- **What it does:** carries a load cell under one front corner of a spray drone's tank, above a sloping frame beam.
- **Datum:** midway between the load cell's two screws; x forward, z up.
- **Load cell:** two M4 screws at x ±10, z 0. Its outer face is flush with the beam's outer face, and its load acts 16 mm inboard of that face.
- **Beam:** its outer face rises forward at 16.7°. M4 threads at x/z -20/-56.8, 20/-44.8 and 90/-23.8.
- **Load:** 360 N downward at full thrust with a full tank.
- **Surroundings:** wet, with spray chemicals.
- **Sides:** it must fit the left beam as well as the right.
- **Yearly need:** 40,000.

Cell and beam have their outer faces in one plane, so a flat plate joins them without a bend. Being flat, it also turns over for the other side. At 40,000 a year it is pierced and blanked in one stroke.

The load sits 16 mm inboard of the face, so it bends the plate: 360 N × 17.5 mm to the plate's middle = 6.3 N m. I count only the 62 mm directly under the cell, less two 4.5 mm holes. At 3 mm thickness that leaves 79.5 mm³, so 79 MPa. 5052-H32 yields near 190 MPa and resists corrosion well; powder coating covers the cut edges.

The lower edge follows the beam's slope. The plate runs forward to a third beam screw, 73 mm from the next, which keeps it from turning. Corners have a 5 mm radius.

The model, in build123d:

```python
"""Cell plate, drawn flat: x forward, y up (the brief's z), z through the thickness. The brief's datum is at x 108, y 817."""

import math
from build123d import *

FRONT, REAR = 1, -1
TILT = 5.5
FOLD_AT = {FRONT: (400, 826), REAR: (-262, 643)}
BEAM_SLOPE = 16.7
BEAM_END = (-42, -10)
CELL_X = 108
CELL_Z = 802
CELL_HIGH = 30
ADD = Mode.ADD
CUT = Mode.SUBTRACT
XY = Plane.XY


def cos(angle):
    return math.cos(math.radians(angle))


def tan(angle):
    return math.tan(math.radians(angle))


def rounded_path(points, r, closed):
    """Lines through (x, y) or (x, y, corner radius), with arcs of radius r at the other corners."""
    corners, ends, edges = [Vector(p[0], p[1]) for p in points], [], []
    for k, b in enumerate(corners):
        u, v = (corners[k - 1] - b).normalized(), (corners[(k + 1) % len(corners)] - b).normalized()
        radius, half = points[k][2] if len(points[k]) > 2 else r, math.acos(max(-1, min(1, u.dot(v)))) / 2
        if radius and half < 1.56 and (closed or 0 < k < len(corners) - 1):
            ends.append((b + u * radius / math.tan(half), b + (u + v).normalized() * (radius / math.sin(half) - radius), b + v * radius / math.tan(half)))
        else:
            ends.append((b,))
    for k, end in enumerate(ends):
        if len(end) > 1:
            edges.append(Edge.make_three_point_arc(*end))
        following = ends[(k + 1) % len(ends)][0]
        if (closed or k < len(ends) - 1) and (following - end[-1]).length > 1e-6:
            edges.append(Edge.make_line(end[-1], following))
    return Wire(edges)


def outline(points, r=0):
    face = Face(rounded_path(points, r, True))
    return face if face.normal_at().Z > 0 else -face


def shrunk(points, by, r=0):
    """The same outline with every side moved inward."""
    p = [Vector(q[0], q[1]) for q in points]
    turn, moved = math.copysign(1, sum(a.cross(b).Z for a, b in zip(p, p[1:] + p[:1]))), []
    for k, b in enumerate(p):
        u, v = (b - p[k - 1]).normalized(), (p[(k + 1) % len(p)] - b).normalized()
        c = b + Vector(-u.Y - v.Y, u.X + v.X) * (turn * by / (1 + u.dot(v)))
        radius = points[k][2] if len(points[k]) > 2 else r
        moved.append((c.X, c.Y, radius and max(radius - by * turn * math.copysign(1, u.cross(v).Z), 0.3)))
    return moved


def pad(points, start, end, draft=0, r=0, on=XY, mode=ADD):
    """Extrudes an outline from start to end along the plane's normal; it narrows by the draft."""
    sketch = on.offset(start).location * outline(points, r)
    if not draft:
        return extrude(sketch, abs(end - start), on.z_dir * math.copysign(1, end - start), mode=mode)
    return loft([sketch, on.offset(end).location * outline(shrunk(points, abs(end - start) * tan(draft), r))], ruled=True, mode=mode)


def posts(spots, d, start, end, draft=0, on=XY, mode=ADD):
    """Round bosses or holes, d across at start."""
    way, high = on.z_dir * math.copysign(1, end - start), abs(end - start)
    feet = [Plane(on.from_local_coords((x, y, start)), x_dir=on.x_dir, z_dir=way) for x, y in spots]
    return add([Solid.make_cone(d / 2, d / 2 - high * tan(draft), high, foot) if draft else Solid.make_cylinder(d / 2, high, foot) for foot in feet], mode=mode)


def spot(frame, *point):
    return (frame * Pos(*point)).position


def channel_frame(end):
    return Pos(FOLD_AT[end][0], 0, FOLD_AT[end][1]) * Rot(0, TILT + (0 if end == FRONT else 180), 0)


BEAM = Pos(spot(channel_frame(FRONT), BEAM_END[0], 0, BEAM_END[1])) * Rot(0, -BEAM_SLOPE, 0)


def beam_height(x, above=0):
    return BEAM.position.Z + (x - BEAM.position.X) * tan(BEAM_SLOPE) + above / cos(BEAM_SLOPE)


CELL_PLATE_SCREWS = [(x, beam_height(x, 20)) for x in (CELL_X - 20, CELL_X + 20, CELL_X + 90)]
CELL_SCREWS = [(CELL_X + k * 10, CELL_Z + CELL_HIGH / 2) for k in (-1, 1)]
CELL_PLATE = [(CELL_X - 31, beam_height(CELL_X - 31, 9)), (CELL_X + 100, beam_height(CELL_X + 100, 9)), (CELL_X + 100, CELL_Z + 20), (CELL_X + 44, CELL_Z + 20), (CELL_X + 31, CELL_Z + CELL_HIGH), (CELL_X - 31, CELL_Z + CELL_HIGH)]

with BuildPart() as plate:
    pad(CELL_PLATE, -1.5, 1.5, r=5)
    posts(CELL_SCREWS + CELL_PLATE_SCREWS, 4.5, -2, 2, mode=CUT)

result = plate.part
```
